This is the water vessel of a mopping robot. It slides in under the tail from behind and must hold at least 210 ml.

Datum: the floor under the robot's centre, y to the rear. The bay is 258 wide, starts at y 47 and is open behind, where the body's radius is 162. Ahead of it the robot's floor lies at z 11. Two rails for the lid stand in the bay, 250.8 apart, at y 60 to 84 and z 18.3 to 20.4. A separate lid closes the vessel at z 20.6 and hangs it in the robot. Below it, at z 5, sits a mop plate with four pegs, 4 in diameter and 4 high, at (±90, 68) and (±35, 125). Water must reach the plate's openings at (±25, 70) and (±70, 85), driven by air at up to 20 mbar, and must not run out when the air is off.

The robot climbs 20 mm sills, so the front edge will meet them. Yearly need: 60,000.

With only 15.6 mm of height, volume has to come from area. The outline fills the bay to 250 mm wide and follows a radius of 150 at the rear. With 1.8 mm walls and floor it holds about 255 ml. ABS, injection moulded and open at the top, suits the number and can be welded to a lid.

Four 1.2 mm holes let the water out. Surface tension in such a hole holds about 4 × 0.072 / 0.0012 = 240 Pa, more than the 153 Pa under 15.6 mm of clean water. Detergent lowers that and a tilt on a sill adds head, so it needs a test.

The front underside slopes at 30° to ride up sills. Three baffles check sloshing and leave gaps at their ends.

The pegs enter blind bosses, so they can't leak. One hole is round at 4.1 mm, its twin is a slot 1 mm longer, and the rear two are 4.8 mm. Moulding tolerance between the pegs therefore doesn't jam them.

CAD program (CadQuery, mm):

```python
"""Tank."""

import math
import cadquery as cq

DRAFT = 1
LOW_DRAFT = 0.6  # baffles
INSIDE_R = 1
ROOT_R = 0.6


def both(*points):
    """The points, and then their twins on the left side."""
    return [*points, *((-x, *rest) for x, *rest in points)]


FLOOR_Z = 11  # ground clearance
TANK_R, TANK_X, TANK_Y, TANK_Z, TANK_TOP = 150, 125, 47.4, 5, 20.6
SKID_ANGLE = 30
MOP_PEGS, SEEP_HOLES = both((90, 68), (35, 125)), both((25, 70), (70, 85))
PEG_D, PEG_SLOT, PEG_CLEAR = 4, 0.5, 4.8


def level(z):
    return cq.Workplane("XY", origin=(0, 0, z))


def tank_outline(inset=0, front=TANK_Y):
    y0, y1 = front + inset, 200
    return (
        cq.Sketch()
        .circle(TANK_R - inset)
        .push([(0, (y0 + y1) / 2)])
        .rect(2 * (TANK_X - inset), y1 - y0, mode="i")
        .reset()
        .vertices()
        .fillet(5 - inset)
        .reset()
    )


def skid(inset=0):
    """The wedge under the tank's front, which lifts the mop over a sill."""
    z = lambda y: FLOOR_Z + 0.2 + inset / math.cos(math.radians(SKID_ANGLE)) - (y - TANK_Y) * math.tan(math.radians(SKID_ANGLE))
    return (
        cq.Workplane("YZ", origin=(-TANK_R, 0, 0))
        .polyline([(40, z(40)), (70, z(70)), (40, z(70))])
        .close()
        .extrude(2 * TANK_R)
    )


floor = TANK_Z + 1.8
tank = level(TANK_TOP).placeSketch(tank_outline()).extrude(TANK_Z - TANK_TOP, taper=2).cut(skid())

# The hollow is rounded all round its bottom, but the crease between floor and skid stays sharp
hollow = level(TANK_TOP).placeSketch(tank_outline(1.8)).extrude(floor - TANK_TOP, taper=2).cut(skid(1.8))
crease = hollow.faces("<Z").edges("<Y").val()
hollow = (
    hollow.edges()
    .filter(lambda e: e.Center().z < FLOOR_Z + 2 and not e.isSame(crease))
    .fillet(INSIDE_R)
)
tank = tank.cut(hollow)

pegs = level(floor).pushPoints(MOP_PEGS).circle((PEG_CLEAR + 3.4) / 2).extrude(4.5, taper=DRAFT)
side_baffles = level(floor).pushPoints(both((45, 88))).rect(1.4, 56).extrude(TANK_TOP - floor, taper=LOW_DRAFT)
middle_baffle = level(floor).center(0, 98).rect(1.4, 70).extrude(TANK_TOP - floor, taper=LOW_DRAFT)
tank = tank.union(pegs).union(side_baffles).union(middle_baffle)
tank = tank.edges(
    cq.selectors.BoxSelector((-100, 59, floor - 0.1), (100, 140, floor + 0.1), boundingbox=True)
).fillet(ROOT_R)

# The mop plate's right front peg locates it, the left one clocks it in a slot, and the rear ones stand clear
(x, y), fit = MOP_PEGS[0], PEG_D + 0.1
peg_depth = floor + 2.7 - TANK_Z
tank = (
    tank.cut(level(TANK_Z).pushPoints([(x, y)]).circle(fit / 2).extrude(peg_depth))
    .cut(level(TANK_Z).pushPoints([(-x, y)]).slot2D(2 * PEG_SLOT + fit, fit).extrude(peg_depth))
    .cut(level(TANK_Z).pushPoints(MOP_PEGS[1::2]).circle(PEG_CLEAR / 2).extrude(peg_depth))
    .cut(level(TANK_Z).pushPoints(SEEP_HOLES).circle(1.2 / 2).extrude(floor - TANK_Z))
)

result = tank
```
